This ring fastens a dispenser's valve block to a reagent bottle by hand, and lets the block turn afterwards. Heights are from the bottle's rim.

- Bottle: GL45 neck, 45 × 4 right-hand thread, shoulder 24 mm or more below the rim.
- Block: a flange 42 mm in diameter and 3 mm thick lies on the rim and makes the seal. Above it the block is 37 mm in diameter.
- The block must still swivel by hand when clamped.
- A housing, 54 mm outside, starts 2.5 mm above the rim. Its recess is 50 mm in diameter and ends 5.8 mm above the rim. It turns with the block and keeps the ring captive.
- Tightening torque 1.5 N m, giving roughly 200 N on the flange.
- Wet hands, reagent splashes, steam at 121 °C.
- 20,000 a year.

The flange must be clamped before anything else touches. The skirt therefore ends 20.5 mm below the rim, 3.5 mm short of the nearest permitted shoulder.

A 2.5 mm lip reaches over the flange to a 37.6 mm hole. That leaves 0.3 mm round the block, so it can swivel. At 200 N the lip's shear area at the flange's edge, π × 42 × 2.5 = 330 mm², sees 0.6 MPa.

Above the grip the ring steps in to 49.4 mm and enters the housing's recess with 0.3 mm round it. Its top stops 5.5 mm above the rim, just under the recess's end.

PP bears splashes and sterilising. Injection moulding on an unscrewing core forms the coarse thread. Twenty-four shallow scoops give wet fingers a hold and leave at least 3.8 mm of wall outside the thread's 45 mm bore. The outside tapers from 55 mm toward the top for release.

CAD program (FreeCAD, mm):

```python
"""Collar. Its z = 0 is the skirt's lower end, 20.5 mm below the bottle's rim; RIM_Z and COLLAR_Z count from the bottle's foot."""

import math
import FreeCAD as App
import Part
from FreeCAD import Vector

WALL = 2
PLAY = 0.3  # running fit round the block, on the radius
GL_D = 45
RIM_Z = 240
COLLAR_R, COLLAR_Z, COLLAR_H, COLLAR_LIP, COLLAR_LEAD, FLUTES = 27.5, 219.5, 22.5, 2.5, 6, 24
BLOCK_R = 18.5
FLANGE_R = 21
FLANGE_H = 3
SHELL_R = 27


def outline(points):
    """A face through (x, z) or (x, z, corner radius) points."""
    corners = [Vector(p[0], 0, p[1]) for p in points]
    arcs, ends = [], []
    for i, (x, z, *radius) in enumerate(points):
        corner = corners[i]
        if radius:
            r = radius[0]
            a = (corners[i - 1] - corner).normalize()
            b = (corners[(i + 1) % len(corners)] - corner).normalize()
            half = a.getAngle(b) / 2
            start = corner + a * (r / math.tan(half))
            end = corner + b * (r / math.tan(half))
            middle = corner + (a + b).normalize() * (r / math.sin(half) - r)
            arcs.append(Part.Arc(start, middle, end).toShape())
            ends.append((start, end))
        else:
            arcs.append(None)
            ends.append((corner, corner))
    edges = []
    for i, arc in enumerate(arcs):
        edges.append(Part.LineSegment(ends[i - 1][1], ends[i][0]).toShape())
        if arc:
            edges.append(arc)
    return Part.Face(Part.Wire(edges))


def spin(*points):
    """Revolves an outline of (radius, height) points."""
    return outline(points).revolve(Vector(0, 0, 0), Vector(0, 0, 1), 360)


def flutes(count, radius, low, high):
    """Grip scoops, whose floors run from the (r, z) point low through high."""
    lean = math.degrees(math.atan2(high[0] - low[0], high[1] - low[1]))
    place = App.Placement(Vector(low[0], 0, low[1]), App.Rotation(Vector(0, 1, 0), lean))
    scoop = Part.makeCylinder(radius, math.dist(low, high) + 1, Vector(radius, 0, 0)).transformed(place.toMatrix())
    return [scoop.rotated(Vector(0, 0, 0), Vector(0, 0, 1), i * 360 / count) for i in range(count)]


rim = RIM_Z - COLLAR_Z
lip, neck_r = rim + FLANGE_H, SHELL_R - WALL - 0.3
body = spin((GL_D / 2 + 1.3, 0), (COLLAR_R, 0, 0.8), (COLLAR_R - 0.6, COLLAR_H, 0.6), (neck_r, COLLAR_H, 0.4), (neck_r - 0.1, lip + COLLAR_LIP),
            (BLOCK_R + PLAY, lip + COLLAR_LIP), (BLOCK_R + PLAY, lip), (FLANGE_R + 0.6, lip, 0.5), (FLANGE_R + 0.6, rim + 1), (GL_D / 2, rim), (GL_D / 2, COLLAR_LEAD), (GL_D / 2 + 1, COLLAR_LEAD - 1))

result = body.cut(flutes(FLUTES, 5, (COLLAR_R - 0.5, 1.5), (COLLAR_R - 1.2, COLLAR_H)))
Part.show(result)
```
